A server is screwed to this moving half of a ball slide and drawn out on it. Lengths run from its front end, heights from the server's side, in mm.

- Server side: M4 threads at 57, 160, 229, 355, 545 and 600; hooks of 1 mm sheet at 112 and 306, which slide in forwards.
- Balls of 4 mm run above and below it, row centres 28.6 apart at height 4.8.
- Bending, drawn out: 45 N·m in the vertical plane.
- A 1 mm spring leaf lies inside, on 3 mm rivets at 395.5 and 404.5 that must end flush with the server's side. It presses up with about 3 N and must be held with its top at height 4.9 at 478. It has a window 7 wide from 465.5 to 475.5.
- The rear end lands on a bumper at 678.
- It re-enters through a funnel 30.2 wide that narrows to 26.2, though people aim 2.5 too high or low.
- Number: 100,000 a year.

Bending and raceways settle the section: a channel of 1.2 mm S355, 26 mm wide, whose legs curve round the balls. Its section modulus of about 275 mm³ gives 45,000 / 275 = 164 MPa, under half the yield of 355.

It is punched in the coil, rolled, countersunk for the flush rivets and zinc plated. Five screw holes are slots of 11 × 5 mm, to take up tolerance; the round one at 600 sets the position.

Everything else is bent from the web. Two tongues, 7 mm wide and raised 2.4 mm, let the server's hooks slide under. A keeper 5 mm wide rises through the leaf's window and folds back over it, so it fixes the leaf's height whatever its springback. It must be bent after the leaf is riveted on, and the same press stroke raises the tongues and pinches the last 5 mm.

The pinch takes 1 mm off each side and leaves 23.9 mm. With the funnel that catches an error of (30.2 − 23.9) / 2 = 3.1 mm.

CAD program (CadQuery, mm):

```python
"""Inner member."""

from math import asin, copysign, cos, degrees, radians, sin, tan
import cadquery as cq

SLIDE_H = 11
STROKE = 480
JOGGLE = 45
MEMBER_T = 1.2
TAB_R = 1.2
TAB_GAP = 1.3
OUTER_Y = 21
OUTER_L = 680
STOP_Y = 4
STOP_L = 12
HEEL_ANGLE = 5
END_STOP_Z = 2
INNER_L, INNER_SLOPE, INNER_R = 678, 110, 1
PINCH_L, PINCH_X, PINCH_Z = 5, 1.2, 0.7  # the rear end tapers, to find its way between the balls
CHASSIS_SLOTS, CHASSIS_HOLE, CHASSIS_SLOT_L, CHASSIS_SLOT_W = (57, 160, 229, 355, 545), 600, 11, 5  # for M4 screws
TONGUES, TONGUE_L, TONGUE_W, TONGUE_RISE = (106, 300), 5, 7, 2.4  # the chassis' hooks slide under them
BUMPER_PAD = 6
BALL_D, BALL_X, BALL_Z, RACE_R, PRELOAD = 4, 14.3, 4.8, 2.05, 0.01  # the preload is set by the choice of the balls' gauge
LEAF_T = 1
LEAF_ROOT = 18
SHOULDER_Y = 118
LEAF_TOP = 6.2
HEAD_L = 3
LEAF_RIVETS = (5, 14)
LEAF_RIVET_HOLE = 3.1
COUNTERSINK_D = 4.5
KEEPER_Y = 85
KEEPER_W = 5
KEEPER_LIP = 2.5
LEAF_STEM = SHOULDER_Y + HEAD_L - LEAF_ROOT
LEAF_RISE = degrees(asin((LEAF_TOP - MEMBER_T - LEAF_T) / LEAF_STEM))
KEEPER_Z = MEMBER_T + LEAF_T + (KEEPER_Y + KEEPER_LIP - LEAF_ROOT) * tan(radians(LEAF_RISE))


def channel(t, r, slope, race_r, wrap, lip, height):
    """Half a channel whose second bend lies round a row of balls: outside it for a positive wrap, inside it for a negative one."""
    shift = RACE_R - BALL_D / 2 + PRELOAD
    centre, step = (BALL_X - shift, race_r - r) if wrap > 0 else (BALL_X + shift, -(race_r + r + t))
    a = radians(slope)
    flank = (height - t - r - step * cos(a)) / sin(a)
    return [(centre - flank * cos(a) + step * sin(a), slope, r), (flank, wrap, race_r), (lip, 0, 0)]


def joggle(t, r, rise):
    """The straight between two opposite bends that step a sheet by rise, and the length that the step takes."""
    a = radians(JOGGLE)
    straight = (rise - (2 * r + t) * (1 - cos(a))) / sin(a)
    return straight, (2 * r + t) * sin(a) + straight * cos(a)


def developed(t, steps):
    """The length of a section along its middle plane."""
    return sum(straight + radians(abs(angle)) * (radius + t / 2) for straight, angle, radius in steps)


INNER_STEPS = channel(MEMBER_T, INNER_R, INNER_SLOPE, RACE_R, -42, 1.25, BALL_Z)
PINCHED_STEPS = [(straight - less, angle, r) for (straight, angle, r), less in zip(INNER_STEPS, (PINCH_X, PINCH_Z, 0))]
STOP_STEPS = [(0, -90, TAB_R)]
TONGUE_STEPS = [(0, JOGGLE, TAB_R), (joggle(MEMBER_T, TAB_R, TONGUE_RISE)[0], -JOGGLE, TAB_R), (TONGUE_L, 0, 0)]
KEEPER_STEPS = [(0, 90, TAB_R), (KEEPER_Z - MEMBER_T - 2 * TAB_R, 90, TAB_R), (KEEPER_LIP, 0, 0)]
BLADE_Z = SLIDE_H - MEMBER_T - TAB_R
END_STOP_H = BLADE_Z - END_STOP_Z
RAKE = tan(radians(HEEL_ANGLE))
END_STOP_Y = OUTER_L - developed(MEMBER_T, STOP_STEPS) - END_STOP_H
INNER_Y = OUTER_Y + END_STOP_Y + TAB_R - BUMPER_PAD - INNER_L
LEAF_Y = OUTER_Y + STOP_Y + STOP_L + RAKE * (BLADE_Z - LEAF_TOP + LEAF_T) + STROKE - INNER_Y - SHOULDER_Y
INNER_TABS = [*[(y, 1, TONGUE_W, TONGUE_STEPS) for y in TONGUES], (LEAF_Y + KEEPER_Y, -1, KEEPER_W, KEEPER_STEPS)]


def strip(plane, t, steps, both_sides=False):
    """The section of a bent sheet whose middle plane leaves the origin along x; a positive bend turns toward y."""
    sides = []
    for d in (-t / 2, t / 2):
        x, y, heading = 0, d, 0
        side = [(x, y)]  # between two corners stands the middle of their arc, or None for a straight
        for straight, angle, radius in steps:
            if straight:
                x, y = x + straight * cos(heading), y + straight * sin(heading)
                side += [None, (x, y)]
            if angle:
                turn = radians(angle)
                r = copysign(radius + t / 2, angle) - d
                cx, cy = x - r * sin(heading), y + r * cos(heading)
                side += [(cx + r * sin(heading + a), cy - r * cos(heading + a)) for a in (turn / 2, turn)]
                x, y = side[-1]
                heading += turn
        if both_sides:
            side = [p and (-p[0], p[1]) for p in side[:1:-1]] + side[1:]
        sides.append(side)
    outline = sides[0] + [None] + sides[1][::-1]
    section = cq.Workplane(plane).moveTo(*outline[0])
    for middle, end in zip(outline[1::2], outline[2::2]):
        section = section.threePointArc(middle, end) if middle else section.lineTo(*end)
    return section.close()


def across(y, z, up=1):
    """The plane of a section that is extruded rearward, with its positive bends turning up or down."""
    return cq.Plane((0, y, z), (-up, 0, 0), (0, 1, 0))


def along(y, z, way=1):
    """The plane of a section on the centre line that runs rearward or forward, with its positive bends turning up."""
    return cq.Plane((0, y, z), (0, way, 0), (way, 0, 0))


t = MEMBER_T
pinch = cq.Solid.makeLoft(
    [
        strip(across(y, t / 2), t, steps, both_sides=True).val()
        for y, steps in ((INNER_L - PINCH_L, INNER_STEPS), (INNER_L, PINCHED_STEPS))
    ],
    True,
)
member = strip(across(0, t / 2), t, INNER_STEPS, both_sides=True).extrude(INNER_L - PINCH_L).union(pinch)

holes = (
    cq.Workplane("XY")
    .pushPoints([(0, y) for y in CHASSIS_SLOTS])
    .slot2D(CHASSIS_SLOT_L, CHASSIS_SLOT_W, 90)
    .moveTo(0, CHASSIS_HOLE)
    .circle(CHASSIS_SLOT_W / 2)
    .extrude(t)
)
member = member.cut(holes)

for y, way, w, steps in INNER_TABS:
    length = developed(t, steps) + TAB_GAP
    window = cq.Workplane("XY").center(0, y + way * length / 2).rect(w + 2 * TAB_GAP, length).extrude(t)
    tab = strip(along(y, t / 2, way), t, steps).extrude(w / 2, both=True)
    member = member.cut(window).union(tab)

member = (
    member.copyWorkplane(cq.Workplane("YX"))
    .pushPoints([(LEAF_Y + y, 0) for y in LEAF_RIVETS])
    .cskHole(LEAF_RIVET_HOLE, COUNTERSINK_D, 90, depth=t)
)

result = member
```
